A car seat of 21 kg rides on a low stand, made of a bottom plate, a top plate and the wall between them, which is this part. Both plates are steel, 260 mm wide, with front corners of 50 mm radius. Measured back from the front edge, the bottom plate is 325 mm long and the top plate 345 mm. The gap between them is 109 mm. A hand must reach in from the rear to draw a latch under the top plate. The stand travels on a cart through a factory, and people handle seats round it all day. Make 40 a year.

The hand needs the rear open, so the wall is a U: one front and two sides in a single strip. It is laser cut from 3.04 mm DC01 steel, and its two corners are rolled to 50 mm outside, so it follows the plates' edges flush and leaves no sharp corner for hands or covers.

One strip also means that no joint is needed at the front. The wall is welded to both plates along its edges, and these welds make the stand a stiff box on three sides. The seat's 21 kg × 9.81 = 206 N is nothing for this section; the thickness is there for easy welding and for knocks.

Its height is 109 mm, the full gap. The rear edges lean 20 mm over that height, from the bottom plate's end to the longer top plate's end, so both plates are supported to their last millimetre.

CAD program (FreeCAD, mm):

```python
"""Fixture skirt. x runs toward the rear, with the front edge at x = -195, and z = 0 is at half its height."""

import FreeCAD as App
import Part
from FreeCAD import Vector

PLATE = 3.04
TOP = 15.88
PALLET_TOP = 805
SEAT_Z = 936
FIXTURE_X, FIXTURE_HALF, FIXTURE_R, FIXTURE_RAKE = (-195, 150), 130, 50, 20
FIXTURE_Z = PALLET_TOP + TOP


def rounded_block(inset, half):
    """The fixture's outline drawn in by inset at the front and sides, with its front corners rounded."""
    front, side = FIXTURE_X[0] + inset, FIXTURE_HALF - inset
    block = Part.makeBox(FIXTURE_X[1] - front, 2 * side, 2 * half, Vector(front, -side, -half))
    corners = [e for e in block.Edges
               if abs(e.CenterOfMass.x - front) < 0.01 and abs(e.CenterOfMass.z) < 0.01]
    return block.makeFillet(FIXTURE_R - inset, corners)


def make_fixture_skirt():
    half, rear = (SEAT_Z - FIXTURE_Z) / 2 - PLATE, FIXTURE_X[1]
    skirt = rounded_block(0, half).cut(rounded_block(PLATE, half))
    rake = Part.makePolygon([
        Vector(rear - FIXTURE_RAKE, -FIXTURE_HALF, -half),
        Vector(rear, -FIXTURE_HALF, -half),
        Vector(rear, -FIXTURE_HALF, half),
        Vector(rear - FIXTURE_RAKE, -FIXTURE_HALF, -half),
    ])
    return skirt.cut(Part.Face(rake).extrude(Vector(0, 2 * FIXTURE_HALF, 0)))


result = make_fixture_skirt()
Part.show(result)
```
